The rear light of a serving robot shines through a row of windows in the base shell into an opal bar outside. This part holds the LED strip behind the windows and keeps the light from straying.
- Datum: the middle of the row, on the shell's inner face.
- Six windows, 53 x 8 mm, 56 mm apart: 333 mm in all.
- The inner face bows at about R1490 and turns into corners of about R97 from 139 mm out on each side. It leans toward the robot's front as it rises, by 3.9 degrees.
- LED strip: 325 x 10 x 2 mm, flexible, 1 W. Its 3 mm lead arrives 82 mm to the robot's right.
- The windows should look evenly lit.
- Room: 16 mm above and below the datum, 16 mm deep.
- Need: 1,500 a year.

Evenness needs distance and white walls. I put the strip on the floor of a white ABS channel, 10 mm behind the shell, facing the windows; the LEDs then have 8 mm in which to spread before they reach the shell. The opal bar begins 1.8 mm further out, about 10 mm from the LEDs, so they must sit no further apart than that: buy the strip with 120 to the metre (8.3 mm apart), as 60 to the metre (16.7 mm) would show as spots.

The channel is 340 x 13 mm inside. It passes the row of windows by 3.5 mm at each end and 2.5 mm above and below, so no wall throws a shadow, and the 10 mm strip drops in easily. The whole piece follows the shell's bow, lean and corners, which is why it is moulded and not folded from sheet.

Walls are 2 mm. A flange 5 mm wide runs all round for bonding to the shell, and closes the light in. The piece takes 27 of the 32 mm of height and 12 mm of depth. A 4 mm hole in the floor lets the lead out where it arrives.

The model, in build123d:

```python
"""Light trough. A white reflector that holds the LED strip off the windows, facing them.

It is drawn where it sits in the robot: x to the robot's left, y to its rear, z up. The brief's datum lies at (0, 260.6, 171).
"""

import math
from build123d import *

WALL = 3
DRAFT = 0.6
TAPER = math.tan(math.radians(DRAFT))
BASE = (245, 2000, (272, 102), (272, 108), 1500)
FLANK_ROWS = ((76, 3.6), (112, 4.3), (195, 10))
BAND_TOP = 181
BAND_SLIM = 161
REAR_LIGHT_Z = (BAND_TOP + BAND_SLIM) / 2
TROUGH_L, TROUGH_H, TROUGH_DEEP, TROUGH_WALL, TROUGH_FLANGE, TROUGH_LEAD, TROUGH_R = 340, 13, 10, 2, 5, (-82, 4), 3


def rod(at, way, d, length):
    return Solid.make_cylinder(d / 2, length, Plane(at, z_dir=way))


def outline(plan, inset=0, z=0):
    """A plan of bowed sides and round corners, moved in by inset."""
    half, side_r, front, rear, end_r = plan
    ends = []
    for way, (reach, r) in ((-1, front), (1, rear)):
        cy = reach - r
        for _ in range(12):
            cx = half - side_r + math.sqrt((side_r - r) ** 2 - cy**2)
            cy = reach - end_r + math.sqrt((end_r - r) ** 2 - cx**2) if end_r else cy
        first, last = math.asin(cy / (side_r - r)), math.acos(cx / (end_r - r) if end_r else 0)
        ends.append([(cx + (r - inset) * math.cos(a), way * (cy + (r - inset) * math.sin(a)), z) for a in (first, (first + last) / 2, last)])
    right = [*ends[0][::-1], (half - inset, 0, z), *ends[1]]
    ring = [*right, (0, rear[0] - inset, z), *((-x, y, z) for x, y, _ in right[::-1]), (0, inset - front[0], z), right[0]]
    spans = [ring[k:k + 3] for k in range(0, 16, 2)]
    return Wire([Edge.make_line(a, c) if b[0] == 0 and not end_r else Edge.make_three_point_arc(a, b, c) for a, b, c in spans])


def stack(plan, rows, more=0):
    """The body through a plan at rows of (height, inset)."""
    return Solid.make_loft([outline(plan, inset + more, z) for z, inset in rows], ruled=True)


def contour(corners, inset=0):
    """A closed wire through anticlockwise corners (u, v) or (u, v, radius), moved in by inset."""
    points, edges, arcs = [Vector(c[0], c[1]) for c in corners], [], []
    for k, p in enumerate(points):
        a, b = (p - points[k - 1]).normalized(), (points[(k + 1) % len(points)] - p).normalized()
        turn = math.atan2(a.cross(b).Z, a.dot(b))
        inward = Vector(-a.Y - b.Y, a.X + b.X).normalized()
        p += inward * (inset / math.cos(turn / 2))
        r = corners[k][2] - inset * math.copysign(1, turn) if corners[k][2:] and corners[k][2] else 0
        back = r * abs(math.tan(turn / 2))
        arcs.append((p - a * back, p + inward * math.copysign(r / math.cos(turn / 2) - r, turn), p + b * back, r))
    for k, (start, middle, end, r) in enumerate(arcs):
        edges.append(Edge.make_line(arcs[k - 1][2], start))
        if r:
            edges.append(Edge.make_three_point_arc(start, middle, end))
    return Wire(edges)


def along_y(corners, y0, y1, in0=0, in1=None):
    """An (x, z) contour drawn from y0 to y1, moved in by in0 and in1 there."""
    return Solid.make_loft([Plane.XZ.offset(-y) * contour(corners, i) for y, i in ((y0, in0), (y1, in0 if in1 is None else in1))], ruled=True)


def oblong(u, v, w, h, r=0):
    return [(u + a * w / 2, v + b * h / 2, r) for a, b in ((1, -1), (1, 1), (-1, 1), (-1, -1))]


def inside_corners(shape):
    """The edges at which two faces meet in a hollow."""
    sides = {}
    for face in shape.faces():
        for edge in face.edges():
            sides.setdefault(edge, []).append(face.normal_at(edge @ 0.5))
    return ShapeList(edge for edge, n in sides.items() if len(n) == 2 and n[0].cross(n[1]).dot(edge % 0.5) < -0.5)


Y = Vector(0, 1, 0)
CUT, KEEP = Mode.SUBTRACT, Mode.INTERSECT


def flank(inset=0):
    """The body of the base, run on past both ends of its shells."""
    (z0, d0), (z1, d1), (z2, d2) = FLANK_ROWS
    return stack(BASE, ((2 * z0 - z1, 2 * d0 - d1), (z1, d1), (2 * z2 - z1, 2 * d2 - d1)), inset)


def trough(more, deep):
    """The room behind the rear windows, wider by more and deeper by deep; it opens toward the shell."""
    return along_y(oblong(0, REAR_LIGHT_Z, TROUGH_L, TROUGH_H, TROUGH_R), 220, 270, 50 * TAPER - more, -more) - flank(WALL + deep)


with BuildPart() as channel:
    add(trough(TROUGH_WALL, TROUGH_DEEP + TROUGH_WALL))
    add(trough(TROUGH_WALL + TROUGH_FLANGE, TROUGH_WALL))
    add(flank(WALL), mode=KEEP)
    add(trough(0, TROUGH_DEEP), mode=CUT)
    fillet(inside_corners(channel.part), TROUGH_WALL / 2)
    add(rod((TROUGH_LEAD[0], 220, REAR_LIGHT_Z), Y, TROUGH_LEAD[1], 40), mode=CUT)

result = channel.part
```
